This half of a crawler's axle housing (20 a year) holds gears, motor, steering servo and one wheel's fork in dusty rubble; a wheel centred at y = −144 may bear the whole 34 N robot. With the wheel axis as x = z = 0, y from the robot's middle and z up, the other half joins at y = 18; an 8 mm shaft needs 16 × 5 mm bearings at y = 8 and −88, and gear shafts need 9 × 4 mm bearings at (x, z) = (−24.3, −2.6) and (−16.7, −20.5), with wheels reaching 17 mm round these and 21 mm round the axle. A 28 mm motor with a 10 mm pilot sits at (−34.2, −15.8), its plate on y = 2.5. The steering knuckle turns on 6 mm pins at y = −102, in a 34.1 mm gap; its 33 mm arm, which points along +x, must stop at 30.5° toward the robot's middle, before the wheel's drive cup meets the shaft. The servo's 48 × 10 mm holes centre on y = −24, z = 22, in the plane x = 31; link screws M3 pass at (−18, −12), y = −58 to −63, and (−20, 26), y = 0; a guard rests on z = 34.

So many seats in different directions would mean many set-ups in metal or a costly mould, and 20 a year pay for neither. Nylon powder printing makes gear room, tube, fork, lugs and servo posts in one piece. The bearing seats and the motor's seat are bored, and the dowel and kingpin holes reamed, because printed holes scatter too much for them.

A tube of 20 mm with a 13.5 mm bore runs out to the fork. With 34 N at the wheel, 81 mm outside the lower lug, it sees 34 × 81 / 622 = 4.4 MPa. The fork's 13 × 5 mm ears see more, since one of them takes the load 14 mm from its root: 34 × 14 / 54 = 8.8 MPa. Printed nylon breaks near 45 MPa, which leaves a wide margin for knocks.

The gear room follows the wheels with a 2.2 mm wall. Two 3 mm dowels line its bearing seats up with those of the other half. The motor's pilot centres in a 10.03 mm seat, and its plate is screwed into brass inserts from outside, so the motor comes off without opening the case. A lug on the fork stops the steering.

CAD program (build123d, mm):

```python
"""Motor case. The long half of the axle: it carries the motor, the servo's two posts and the upper links' lug."""

import math
from build123d import *

UP = (Align.CENTER, Align.CENTER, Align.MIN)
DOWN = (Align.CENTER, Align.CENTER, Align.MAX)
M3_HOLE = 3.4
PILOT = 2.3
PIN_D = 3
INSERT_D, INSERT_L = 4, 4  # brass heat-set inserts M3
STEER_LOCK = 30
KINGPIN_Y = 102
BEARINGS = {"684": (4, 9, 4, 5.6), "688": (8, 16, 5, 10.6), "6803": (17, 26, 5, 19.9)}  # bore, outside, width, inner ring
TUBE_D, TUBE_BORE = 20, 13.5
FORK_Y, FORK_W, FORK_GAP, EAR_T, EAR_R, KINGPIN_D = KINGPIN_Y - 14, 22, 34.1, 5, 6.5, 6
CASE_IN, CASE_OUT, CASE_SPLIT, CASE_WALL = (8, 28), (2.5, 33.5), 18, 2.2  # along y
BOSS_D, CASE_SCREW_Y, CASE_MIDDLE = 7, 24, (-12, -6)
CASE_DOWELS = [(25, 2), (-42.5, -19.5)]
DOWEL_DEPTH = 5.6
LUG_T, LUG_R, LOWER_LUG_Y = 5, 6, 58
LOWER_LUG, UPPER_LUG = (-18, -12), (-20, 26)
MOTOR_MESH, MIDDLE_MESH, AXLE_MESH = (0.4, 11, 80), (0.5, 12, 66), (0.8, 11, 50)  # module, teeth of the pinion, teeth of the wheel
SECOND_ANGLE, FIRST_ANGLE, MOTOR_ANGLE = 186, 293, 165  # each shaft as seen from the one it drives
PRESS = 0.04
MOTOR_PILOT_D = 10
MOTOR_SCREW_PITCH = 17
MOTOR_SEAT_D = MOTOR_PILOT_D + 0.03
MOTOR_PLATE_D, MOTOR_PLATE_ANGLE, MOTOR_EAR_R, MOTOR_EAR_ANGLE, MOTOR_EAR_D = 30, 202, 18.5, 68, 8  # the ears stand outside the can
MOTOR_HEAD_ROOM = (5, 2.9)


def polar(radius, angle, origin=(0, 0)):
    return origin[0] + radius * math.cos(math.radians(angle)), origin[1] + radius * math.sin(math.radians(angle))


def centres(mesh):
    return mesh[0] * (mesh[1] + mesh[2]) / 2


SECOND_AT = polar(centres(AXLE_MESH), SECOND_ANGLE)
FIRST_AT = polar(centres(MIDDLE_MESH), FIRST_ANGLE, SECOND_AT)
MOTOR_AT = polar(centres(MOTOR_MESH), MOTOR_ANGLE, FIRST_AT)
MOTOR_SCREWS = [polar(MOTOR_SCREW_PITCH / 2, MOTOR_PLATE_ANGLE + turn, MOTOR_AT) for turn in (90, -90)]
MOTOR_EARS = [polar(MOTOR_EAR_R, MOTOR_PLATE_ANGLE + side * MOTOR_EAR_ANGLE, MOTOR_AT) for side in (1, -1)]
CASE_SCREWS = [(17, -20.5), (14.5, 22.2), *MOTOR_EARS]
CASE_ROOMS = [((0, 0), 21.3), (SECOND_AT, 17.6), (MOTOR_AT, 5.5), (FIRST_AT, 17.1)]
STEER_ARM = 33
STEER_STOP, STOP_REACH, STOP_L, STOP_T = STEER_LOCK + 0.5, 21, 24, 8  # a lug on each fork stops the steering arm before the drive cup meets its shaft
SERVO_W = 20
SERVO_FLANGE = 27
SERVO_HOLES, SERVO_OFFSET = (48, 10), 10
SERVO_X, SERVO_Y, SERVO_Z = 4, -34, 22
POST_T = 7.6
GUARD_Z = 34
GUARD_SCREWS = [(-1, -26), (-1, 26), (12, 0)]


def belt_outline(circles, grow=0):
    """The outline that a taut belt would make round circles ((x, y), radius), given counter-clockwise."""
    spans = []
    for (a, ra), (b, rb) in zip(circles, circles[1:] + circles[:1]):
        normal = math.degrees(math.atan2(b[1] - a[1], b[0] - a[0]) - math.acos((ra - rb) / math.dist(a, b)))
        spans.append((polar(ra + grow, normal, a), polar(rb + grow, normal, b), normal))
    with BuildSketch(mode=Mode.PRIVATE) as sketch:
        with BuildLine():
            for (centre, r), before, after in zip(circles, spans[-1:] + spans, spans):
                ThreePointArc(before[1], polar(r + grow, before[2] + (after[2] - before[2]) % 360 / 2, centre), after[0])
                Line(after[0], after[1])
        make_face()
    return sketch.sketch


def across(y):
    """The plane square to an axle at y. Its coordinates are x and z, and its normal is -y."""
    return Plane.XZ.offset(-y)


def steering_arm(side=1):
    """The outline of a knuckle's arm, round its kingpin."""
    return belt_outline([((STEER_ARM, 0), 4.5), ((3, side * 4), 8)])


def case_half(side):
    """What both halves share, before they are hollowed: the gear room's housing, a tube, the kingpin fork with its steering stop, and the lower link's lug."""
    k = side > 0
    with BuildPart() as part:
        with BuildSketch(across(CASE_SPLIT)):
            add(belt_outline(CASE_ROOMS, CASE_WALL))
        extrude(amount=CASE_SPLIT - CASE_OUT[k])
        fillet(part.faces().sort_by(Axis.Y)[-1 if k else 0].edges(), 2)
        with BuildSketch(across(CASE_SPLIT)):
            for x, z in CASE_SCREWS:
                add(belt_outline([((x, z), BOSS_D / 2 + 0.5), ((0.7 * x + 0.3 * CASE_MIDDLE[0], 0.7 * z + 0.3 * CASE_MIDDLE[1]), BOSS_D)]))
        extrude(amount=CASE_SPLIT - (CASE_SCREW_Y if k else CASE_IN[0]))
        with BuildSketch(across(CASE_SPLIT)):
            with Locations(*CASE_DOWELS):
                Circle(BOSS_D / 2)
        extrude(amount=-side * (DOWEL_DEPTH + 1.6))
        with BuildSketch(across(CASE_IN[k])):
            Circle(TUBE_D / 2)
        extrude(amount=CASE_IN[k] - side * FORK_Y)
        with BuildSketch(across(side * FORK_Y)):
            RectangleRounded(FORK_W, FORK_GAP + 2 * EAR_T, 4)
        extrude(amount=side * 6)
        for up in (1, -1):
            with BuildSketch(Plane.XY.offset(up * FORK_GAP / 2)):
                with Locations((0, side * (FORK_Y + KINGPIN_Y) / 2)):
                    Rectangle(2 * EAR_R, KINGPIN_Y - FORK_Y)
                with Locations((0, side * KINGPIN_Y)):
                    Circle(EAR_R)
                    Circle(KINGPIN_D / 2, mode=Mode.SUBTRACT)
            extrude(amount=up * EAR_T)
        with BuildSketch():
            Polygon((0, side * (FORK_Y - STOP_L)), (STOP_REACH, side * (FORK_Y - STOP_T)), (STOP_REACH, side * FORK_Y), (0, side * FORK_Y), align=None)
            with Locations(Location((0, side * KINGPIN_Y), -side * STEER_STOP)):
                add(steering_arm(side), mode=Mode.SUBTRACT)
        extrude(amount=STOP_T / 2, both=True)
        with BuildSketch(across(side * LOWER_LUG_Y)):
            add(belt_outline([((0, 0), TUBE_D / 2 + 1), (LOWER_LUG, LUG_R)]))
            with Locations(LOWER_LUG):
                Circle(M3_HOLE / 2, mode=Mode.SUBTRACT)
        extrude(amount=-side * LUG_T)
        with Locations((*GUARD_SCREWS[k], 0)):
            Cylinder(BOSS_D / 2, GUARD_Z, align=UP)
    return part.part


def case_seats(side):
    """The bearing seats of a half: centre (x, z), y of the mouth, the way into it, and the bearing."""
    inside = CASE_IN[side > 0]
    return [((0, 0), inside, side, "688"), (FIRST_AT, inside, side, "684"), (SECOND_AT, inside, side, "684"), ((0, 0), side * FORK_Y, -side, "688")]


def case_hollows(side):
    k = side > 0
    with BuildPart() as part:
        with BuildSketch(across(CASE_SPLIT)):
            add(belt_outline(CASE_ROOMS))
        extrude(amount=CASE_SPLIT - CASE_IN[k])
        with BuildSketch(across(CASE_SPLIT)):
            with Locations(*CASE_DOWELS):
                Circle(PIN_D / 2)
        extrude(amount=-side * DOWEL_DEPTH)
        with BuildSketch(across(CASE_IN[k])):
            Circle(TUBE_BORE / 2)
        extrude(amount=CASE_IN[k] - side * FORK_Y)
        for at, y, way, size in case_seats(side):
            _, outside, width, ring = BEARINGS[size]
            with Locations(Plane((at[0], y, at[1]), z_dir=(0, way, 0))):
                Cylinder((outside - PRESS) / 2, width, align=UP)
                Cylinder(ring / 2 + 0.5, width + 0.4, align=UP)
                Cone(outside / 2 + 0.4, outside / 2 - 0.1, 0.5, align=UP)
        with Locations((*GUARD_SCREWS[k], GUARD_Z)):
            Cylinder(PILOT / 2, 9, align=DOWN)
    return part.part


def motor_plate_outline():
    """The motor's axis is the origin, and its screws lie on y."""
    with BuildSketch(mode=Mode.PRIVATE) as sketch:
        for side in (1, -1):
            add(belt_outline([((0, 0), MOTOR_PLATE_D / 2), (polar(MOTOR_EAR_R, side * MOTOR_EAR_ANGLE), MOTOR_EAR_D / 2)]))
    return sketch.sketch


flange_x, middle_y = SERVO_X + SERVO_FLANGE, SERVO_Y + SERVO_OFFSET
low, high = SERVO_Z - SERVO_W / 2, SERVO_Z + SERVO_W / 2
with BuildPart() as part:
    add(case_half(-1))
    with BuildSketch(across(middle_y - SERVO_HOLES[0] / 2)):
        Polygon((0, 0), (7, -6), (flange_x, low), (flange_x, high), (flange_x - 10, high), (14, low + 2), (-3, 9), align=None)
    extrude(amount=POST_T / 2, both=True)
    with BuildSketch(across(middle_y + SERVO_HOLES[0] / 2)):
        Polygon((-5, 0), (7, -6), (flange_x, low), (flange_x, GUARD_Z), (-5, GUARD_Z), align=None)
    extrude(amount=POST_T / 2, both=True)
    with BuildSketch(across(0)):
        add(belt_outline([((0, 17), 14), (UPPER_LUG, LUG_R)]))
        with Locations(UPPER_LUG):
            Circle(M3_HOLE / 2, mode=Mode.SUBTRACT)
    extrude(amount=LUG_T / 2, both=True)
    with BuildSketch(across(CASE_IN[0])):
        with Locations(Location(MOTOR_AT, MOTOR_PLATE_ANGLE)):
            add(motor_plate_outline())
    extrude(amount=CASE_IN[0] - CASE_OUT[0])
    add(case_hollows(-1), mode=Mode.SUBTRACT)
    for places, d, depth in (([MOTOR_AT], MOTOR_SEAT_D, CASE_IN[0] - CASE_OUT[0]), (MOTOR_SCREWS, *MOTOR_HEAD_ROOM), (MOTOR_EARS, INSERT_D, INSERT_L + 1)):
        with Locations(*(Plane((x, CASE_OUT[0], z), z_dir=(0, 1, 0)) for x, z in places)):
            Cylinder(d / 2, depth, align=UP, mode=Mode.SUBTRACT)
    with BuildSketch(across(CASE_SPLIT)):
        with Locations(*CASE_SCREWS):
            Circle(PILOT / 2)
    extrude(amount=CASE_SPLIT - CASE_OUT[0], mode=Mode.SUBTRACT)
    with BuildSketch(Plane.YZ.offset(flange_x)):
        with Locations((middle_y, SERVO_Z)), GridLocations(*SERVO_HOLES, 2, 2):
            Circle(PILOT / 2)
    extrude(amount=-8.5, mode=Mode.SUBTRACT)
    with Locations((*GUARD_SCREWS[2], GUARD_Z)):
        Cylinder(PILOT / 2, 9, align=DOWN, mode=Mode.SUBTRACT)

result = part.part
```
